A worm shaft is needed to swivel a gear hobbing machine's head 45 degrees each way, and to hold it when the motor is off. It stands upright. Heights are in mm from the wheel's axis, which crosses 508 away.

- Wheel: bronze, 116 teeth, module 8, 20 degrees, for a right-hand single-start worm of 88 pitch diameter.
- Lower bearing: 22206, bore 30, from -159 to -139.
- Upper bearing: takes thrust both ways; bore 40, inner ring 66 across, from 612 to 662. An M40 x 1.5 lock nut, 20 long, follows.
- Coupling: clamping hub, bore 35, from 685. The motor's shaft ends at 714.
- Housing, entered from above: bore 70 from 622 to 580, 108 down to -110, 62 down to -163. The 70 part is fitted afterwards.

Peaks are 32 kN m at the wheel and 540 N m at the coupling. It runs in grease at up to 100 rpm. Build 12 a year.

At the wheel's 464 pitch radius, 32 kN m puts 32,000 / 0.464 = 69 kN of thrust on the worm. Its lead angle is atan(25.1 / 276.5) = 5.2 degrees, so friction of about 0.09 is enough to hold the head; below that the motor's brake holds it.

The worm is cut on the shaft. A separate one on a 50 shaft would have only 9 of metal between bore and root, less the keyway.

Beside the 140 long thread the shaft is 66, just under the 68 root, so the cutter runs out clear. The same 66 passes the 70 bore and forms the upper bearing's shoulder. Below, it steps to 56 to enter the 62 bore, then to 37 and the 30 seat. The 35 end sees 16 × 540,000 / (π × 35³) = 64 MPa in torsion. It stops at 712, 2 short of the motor's shaft.

The 31CrMoV9 bar is turned between centres and the groove milled on five axes, with R3 root corners. Nitriding hardens the flanks without a quench that could bend an 872 long shaft; the M40 thread stays soft. The bearing seats are ground last.

The model, in build123d:

```python
"""Swivel worm shaft."""

import math
from collections import namedtuple
from build123d import *

LEAD_IN = 1
K5 = 0.012
PRESSURE_ANGLE = 20
DEDENDUM = 1.25
CUT = Mode.SUBTRACT


def mirrored(half):
    """An outline from its half on one side of the first axis."""
    return [*half, *[(u, -v, *radius) for u, v, *radius in reversed(half)]]


def outline(points):
    """A face from its corners (u, v) or, rounded, (u, v, radius)."""
    points = [tuple(p) for p in points]
    if sum(a[0] * b[1] - a[1] * b[0] for a, b in zip(points, points[1:] + points[:1])) < 0:
        points.reverse()
    corners, turns = [Vector(*p[:2]) for p in points], []
    for k, (corner, point) in enumerate(zip(corners, points)):
        if len(point) < 3 or not point[2]:
            turns.append([corner])
            continue
        back, on = ((corners[n % len(corners)] - corner).normalized() for n in (k - 1, k + 1))
        half = math.acos(back.dot(on)) / 2
        leg = point[2] / math.tan(half)
        turns.append([corner + back * leg, corner + (back + on).normalized() * point[2] * (1 / math.sin(half) - 1), corner + on * leg])
    edges = []
    for turn, following in zip(turns, turns[1:] + turns[:1]):
        edges += [Edge.make_three_point_arc(*turn)] if len(turn) > 1 else []
        edges += [Edge.make_line(turn[-1], following[0])] if (turn[-1] - following[0]).length > 1e-6 else []
    return Face(Wire(edges))


def turned(points, axis="Z", mode=Mode.ADD):
    """A half section of (radius, place on the axis), revolved."""
    revolve((Plane.XZ if axis == "Z" else Plane.YX) * outline(points), Axis.Z if axis == "Z" else Axis.X, mode=mode)


def stepped(start, *steps):
    """The outside of a shaft from steps (diameter, up to), with a lead-in at both ends."""
    points = [p for (d, to), at in zip(steps, [start, *(to for _, to in steps)]) for p in ((d / 2, at), (d / 2, to))]
    (r0, z0), (r1, z1) = points[0], points[-1]
    return [(0, z0), (r0 - LEAD_IN, z0), (r0, z0 + LEAD_IN), *points[1:-1], (r1, z1 - LEAD_IN), (r1 - LEAD_IN, z1), (0, z1)]


WormPair = namedtuple("WormPair", "module teeth d long wide")  # the worm's pitch diameter and length, the wheel's width


def worm_gap(module, d, radius):
    """Half the width of a worm's groove at a radius."""
    return math.pi * module / 4 + (radius - d / 2) * math.tan(math.radians(PRESSURE_ANGLE))


def worm_groove(pair, radius=0):
    """Single start, right hand; it crosses +x at z = 0. radius: in the corners of its root."""
    lead, root, tip = math.pi * pair.module, pair.d / 2 - DEDENDUM * pair.module, pair.d / 2 + pair.module
    turns = math.ceil(pair.long / 2 / lead + 0.5)
    section = Plane.XZ * outline(mirrored([(r, worm_gap(pair.module, pair.d, r), corner) for r, corner in ((root, radius), (tip + 1, 0))]))
    groove = sweep(section, Edge.make_helix(lead, lead, pair.d / 2), is_frenet=True, mode=Mode.PRIVATE)
    for k in range(-turns - 1, turns):
        add(Pos(0, 0, (k + 0.25) * lead) * Rot(0, 0, 90) * groove, mode=CUT, clean=False)


Thrust = namedtuple("Thrust", "bore hub long outside thick circle screw nut")  # a combined axial and radial roller bearing with a flange
THRUST_40 = Thrust(40, 66, 50, 105, 30, 86, 8, 20)
B22206 = (30, 62, 20)
COUPLING_BORE = 35
SLIDE_HALF_HIGH = 580
SWIVEL = WormPair(8, 116, 88, 140, 60)
SWIVEL_TAIL = -160
STOOL_FLOOR = 42
STOOL_END = 132
STOOL_SHOULDER = STOOL_FLOOR + (THRUST_40.thick - THRUST_40.long) / 2
STOOL_THREAD = (STOOL_SHOULDER + THRUST_40.long - 3, STOOL_SHOULDER + THRUST_40.long + THRUST_40.nut + 2)
SWIVEL_CORE, SWIVEL_ROOT_R = 66, 3  # the worm is cut on its shaft, which is just under its root on both sides
SWIVEL_THREAD = tuple(SLIDE_HALF_HIGH + z for z in STOOL_THREAD)
SWIVEL_SHAFT = stepped(SWIVEL_TAIL, (B22206[0] + K5, SWIVEL_TAIL + LEAD_IN + B22206[2]), (37, SWIVEL_TAIL + 26), (56, SWIVEL_TAIL + 55), (SWIVEL_CORE, -SWIVEL.long / 2),
                       (SWIVEL.d + 2 * SWIVEL.module, SWIVEL.long / 2), (SWIVEL_CORE, SLIDE_HALF_HIGH + STOOL_SHOULDER), (40 + K5, SWIVEL_THREAD[0]), (40, SWIVEL_THREAD[1]),
                       (COUPLING_BORE, SLIDE_HALF_HIGH + STOOL_END))

with BuildPart() as shaft:
    turned(SWIVEL_SHAFT)
    worm_groove(SWIVEL, SWIVEL_ROOT_R)

result = shaft.part
```
